Two small towers on a drone's body each house a satellite antenna, and each needs a lid. The tower is a rectangular box, open at the top: 66 x 46 mm outside with 8 mm corners, 62 x 42 mm inside with 6 mm corners. Take its rim as the datum. The antenna stands on a shelf 13 mm below the rim and is 8 mm high, so the lid may reach down 4 mm at most. Satellite signals at 1.2 to 1.6 GHz must pass through it from above.

The lid sees rain, sun and -10 to 45 °C, and no load beyond handling and airflow. It is opened only for repair. Water must not run in at the joint. We build 120 a year.

Metal would blind the antenna, so the lid is PA12. At 120 a year a moulding tool is hard to justify, and nylon powder printing needs neither tool nor draft.

The top is 69 x 49 mm and 2.5 mm thick. It overhangs the tower by 1.5 mm all round, so water drips off outside the joint. Its upper edge is rounded by 1.5 mm.

Below it a skirt of 61.5 x 41.5 mm drops 2 mm into the box, with 0.25 mm of play on each side for the scatter of printed parts. That locates the lid and stays 3 mm above the antenna. The skirt is a ring 1.75 mm thick, open in the middle, so only the flat top lies over the antenna. A bead of sealant on the rim closes the joint and can be cut for a repair.

The model, in OpenSCAD:

```openscad
// Tower lid.

$fn = 96;

SKIN = 2;
TOWER_L = 66;
TOWER_W = 46;

lid_t = 2.5;
lid_r = 9.5;
edge_r = 1.5;
lip_h = 2;
eps = 0.01;

module slab(w, l, z0, z1, r) {
    translate([0, 0, z0])
        linear_extrude(z1 - z0)
            offset(r = r)
                square([w - 2 * r, l - 2 * r], center = true);
}

// Round corner post with a filleted top edge
module corner(r, h, f) {
    rotate_extrude()
        polygon(concat(
            [[0, 0], [r, 0]],
            [for (a = [0 : 3.75 : 90]) [r - f + f * cos(a), h - f + f * sin(a)]],
            [[0, h]]
        ));
}

module plate(w, l, h, r, f) {
    hull()
        for (x = [-1, 1], y = [-1, 1])
            translate([x * (w / 2 - r), y * (l / 2 - r), 0])
                corner(r, h, f);
}

union() {
    plate(TOWER_L + 3, TOWER_W + 3, lid_t, lid_r, edge_r);

    // Lip that fits inside the tower
    difference() {
        slab(TOWER_L - 2 * SKIN - 0.5, TOWER_W - 2 * SKIN - 0.5, -lip_h, eps, 5.75);
        slab(TOWER_L - 4 * SKIN, TOWER_W - 4 * SKIN, -lip_h - eps, 2 * eps, 4);
    }
}
```
